Inside a test actuator, a carrier slides on two profile rails. This part holds the rails and closes the frame below. Datum: its front end on the centreline, heights from the underside.

- Rails: 20 mm wide, 420 mm long, from x 8 mm; centrelines at y ±60 mm, base 17.5 mm up. Seven M6 threads in each open downwards, from x 38 mm at 60 mm pitch. One rail must be the straight reference.
- Front plate: M8 screws at y 0 and ±35 mm, 10 mm up.
- Side plates, 170 mm apart: M8 at x 68, 188, 308 and 428 mm, 8 mm dowel at x 128 mm, all 10 mm up.
- Bearing block: rests 20 mm up, from x 466 to 491 mm; M8 threads at x 478.5 mm, y 0 and ±35 mm.
- Yoke: bolted to the bearing block; its lower plate lies 0.5 mm below the underside, from x 412 mm to past the rear end, and must not touch this part or its screws.
- Carries 119 N·m of torque through the rails, and rarely a 21 kN pull lengthways.
- 30 a year.

Straight rails matter more here than strength. I use 20 mm 6061 tooling plate, 490.5 × 170 mm. At the weakest section, through the bearing block's screws, about 2,600 mm² is left, so the 21 kN pull gives only 8 MPa.

Both rail seats are 2.5 mm deep and 20.5 mm wide. The far seat is shifted by 0.25 mm, so its outer shoulder touches the rail and sets the line. The near rail keeps room on both sides and follows the carrier as it is tightened. Two tight seats would force the rails against each other.

The seats and the outline are routed in one set-up, which keeps them parallel. The rails are tapped from below, so their screws come up through counterbores in the underside, with the heads sunk. The edge holes are drilled in a jig. The part is anodised.

The model, in build123d:

```python
"""Rail bed. The solid's x counts from its front end, its z from the actuator's axis: the underside is at z = -89.5.
Sizes named ..._X, and the hole positions built on them, count from the actuator's pivot, at x = 458, until SIDE_X is subtracted."""

from typing import NamedTuple
from build123d import *

FRONT = (-1, 0, 0)
REAR = (1, 0, 0)
NEAR = (0, -1, 0)
FAR = (0, 1, 0)
DOWN = (0, 0, -1)
BOTH = (-1, 1)
PILOT_FIT = 0.02
PRESS_FIT = 0.02
SETTING_FIT = 0.5  # for parts that are centred on what runs in them, and then screwed tight
METRIC = {3: (0.5, 3.4, 6.5, 3.4, 5.5, 3, 2.5), 4: (0.7, 4.5, 8, 4.4, 7, 4, 3), 5: (0.8, 5.5, 10, 5.5, 8.5, 5, 4),
          6: (1, 6.6, 11, 6.5, 10, 6, 5), 8: (1.25, 9, 15, 8.5, 13, 8, 6), 10: (1.5, 11, 18, 11, 16, 10, 8),
          12: (1.75, 13.5, 20, 13, 18, 12, 10), 16: (2, 17.5, 26, 17, 24, 16, 14), 20: (2.5, 22, 33, 21, 30, 20, 17)}
DOWEL_D, DOWEL_L = 8, 24
SLOT_PLAY = 2  # of two dowels, the second stands in a slot that points at the first
FRAME_W, FRAME_H = 200, 180
FRONT_X, FRONT_T = -478, 20
SIDE_T = 15
BED_T = 20
RELIEF = 0.5  # the yoke bears on the bearing block alone: side plates and bed stand back from it
BLOCK_X = 8
BED_LAP = 25
INNER_W = FRAME_W - 2 * SIDE_T
SIDE_X = FRONT_X + FRONT_T
SIDE_H = FRAME_H - 2 * RELIEF
BED_L, BED_Z, BED_TOP = BLOCK_X + BED_LAP - RELIEF - SIDE_X, (BED_T - SIDE_H) / 2, BED_T - SIDE_H / 2
CELL_X = -694
CELL_T = 34
CELL_HUB_L = 22
ROD_END_L = 35
ROD_END_X = CELL_X + CELL_T + CELL_HUB_L
ROD_X = ROD_END_X + ROD_END_L
ROD_L = 298
ROD_PILOT_L = 5
CARRIER_X = ROD_X + ROD_L - ROD_PILOT_L
CARRIER_L = 140
CARRIER_MID = CARRIER_X + CARRIER_L / 2
RAIL_Y = 60
RAIL_W = 20
RAIL_L = 420
RAIL_PITCH = 60
RAIL_SEAT = 2.5
RAIL_X, RAIL_Z = CARRIER_MID - RAIL_L / 2, BED_TOP - RAIL_SEAT
RAIL_SEAT_W = RAIL_W + SETTING_FIT
RAIL_SEAT_YS = (-RAIL_Y, RAIL_Y - SETTING_FIT / 2)  # the far rail lies against its seat's outer shoulder; the near one is free to follow it


class Holes(NamedTuple):
    """A row of like holes that open toward `out`.
    kind: clear, sunk (counterbored), tap, press or slip (reamed for a dowel), slot (for a dowel, long toward `along`), plain."""
    kind: str
    size: float
    out: tuple
    points: list
    depth: float
    through: bool = False
    along: tuple = REAR

    def seats(self, lift=0):
        """Where the screw heads bear, `lift` further out."""
        rise = lift - (METRIC[self.size][3] if self.kind == "sunk" else 0)
        return [facing(Vector(p) + Vector(self.out) * rise, self.out) for p in self.points]

    def drill(self):
        if self.kind == "tap":
            return round(self.size - METRIC[self.size][0] + 0.001, 1)
        if self.kind in ("press", "slip"):
            return self.size - 0.2
        return self.size if self.kind == "plain" else METRIC[self.size][1]

    def drill_depth(self):
        if self.through or self.kind in ("clear", "sunk", "plain"):
            return self.depth
        return self.depth + (3 * METRIC[self.size][0] if self.kind == "tap" else 0.5)

    def finished(self):
        return self.size + {"press": -PRESS_FIT, "slip": PILOT_FIT, "slot": PILOT_FIT}.get(self.kind, 0)


def facing(point, out):
    """A place with its z along `out`, and its x along the actuator where it can be."""
    return Plane(point, x_dir=(0, 1, 0) if out[0] else (1, 0, 0), z_dir=out).location


def dowel_slots(row):
    with BuildSketch(*[Plane(p, x_dir=row.along, z_dir=row.out) for p in row.points]) as sketch:
        SlotOverall(row.size + SLOT_PLAY, row.finished())
    return sketch.sketch


def cut_holes(rows):
    for row in rows.values():
        if row.kind == "slot":
            extrude(dowel_slots(row), row.depth, -Vector(row.out), mode=Mode.SUBTRACT)
            continue
        with Locations(*[facing(p, row.out) for p in row.points]):
            if row.kind == "sunk":
                CounterBoreHole(row.drill() / 2, METRIC[row.size][2] / 2, METRIC[row.size][3], row.depth)
            elif row.kind in ("clear", "plain"):
                Hole(row.drill() / 2, row.depth)
            elif row.through:
                Hole(row.finished() / 2, row.depth)
            else:
                CounterBoreHole(row.drill() / 2, row.finished() / 2, row.depth, row.drill_depth())


def outline(corners, plane=Plane.XY):
    """A sketch through corners (u, v); a third number rounds that corner, or chamfers it if negative."""
    with BuildSketch(plane) as sketch:
        Polygon(*[c[:2] for c in corners], align=None)
        for u, v, ease in [c for c in corners if len(c) > 2]:
            corner = sketch.vertices().sort_by_distance((u, v, 0))[0]
            fillet(corner, ease) if ease > 0 else chamfer(corner, -ease)
    return sketch.sketch


def rectangle(u0, u1, v0, v1, *ease):
    return [(u0, v0, *ease), (u1, v0, *ease), (u1, v1, *ease), (u0, v1, *ease)]


def on_sides(name, kind, size, xzs, depth, half=INNER_W / 2):
    """The same holes in the near and the far face of a piece."""
    return {f"{name} {side}": Holes(kind, size, out, [(x, out[1] * half, z) for x, z in xzs], depth) for side, out in (("near", NEAR), ("far", FAR))}


def local(points, x0):
    return [(x - x0, *rest) for x, *rest in points]


BED_END_SCREWS = [(y, BED_Z) for y in (-35, 0, 35)]
RAIL_HOLE_XS = [RAIL_X + RAIL_L / 2 + k * RAIL_PITCH for k in range(-3, 4)]
BED_SCREWS = [(x + RAIL_PITCH / 2, BED_Z) for x in RAIL_HOLE_XS[::2]]
BED_DOWEL = (RAIL_HOLE_XS[1] + RAIL_PITCH / 2, BED_Z)
LAP_SCREWS = [(BLOCK_X + BED_LAP / 2, y) for y in (-35, 0, 35)]
HALF_DOWEL = DOWEL_L / 2
BED_OUTLINE = rectangle(0, BED_L, -INNER_W / 2, INNER_W / 2)
BED_HOLES = {
    "rail screws": Holes("sunk", 6, DOWN, [(x - SIDE_X, way * RAIL_Y, -SIDE_H / 2) for way in BOTH for x in RAIL_HOLE_XS], BED_T - RAIL_SEAT),
    "block screws": Holes("sunk", 8, DOWN, [(x, y, -SIDE_H / 2) for x, y in local(LAP_SCREWS, SIDE_X)], BED_T),
    "end screws": Holes("tap", 8, FRONT, [(0, y, z) for y, z in BED_END_SCREWS], 21),
    **on_sides("side screws", "tap", 8, local(BED_SCREWS, SIDE_X), 21),
    **on_sides("side dowel", "press", DOWEL_D, local([BED_DOWEL], SIDE_X), HALF_DOWEL)}

with BuildPart() as bed:
    extrude(outline(BED_OUTLINE, Plane.XY.offset(BED_TOP)), BED_T, DOWN)
    with BuildSketch(Plane.XY.offset(RAIL_Z)):
        with Locations(*[(BED_L / 2, y) for y in RAIL_SEAT_YS]):
            Rectangle(BED_L, RAIL_SEAT_W)
    extrude(amount=RAIL_SEAT, mode=Mode.SUBTRACT)
    cut_holes(BED_HOLES)

result = bed.part
```
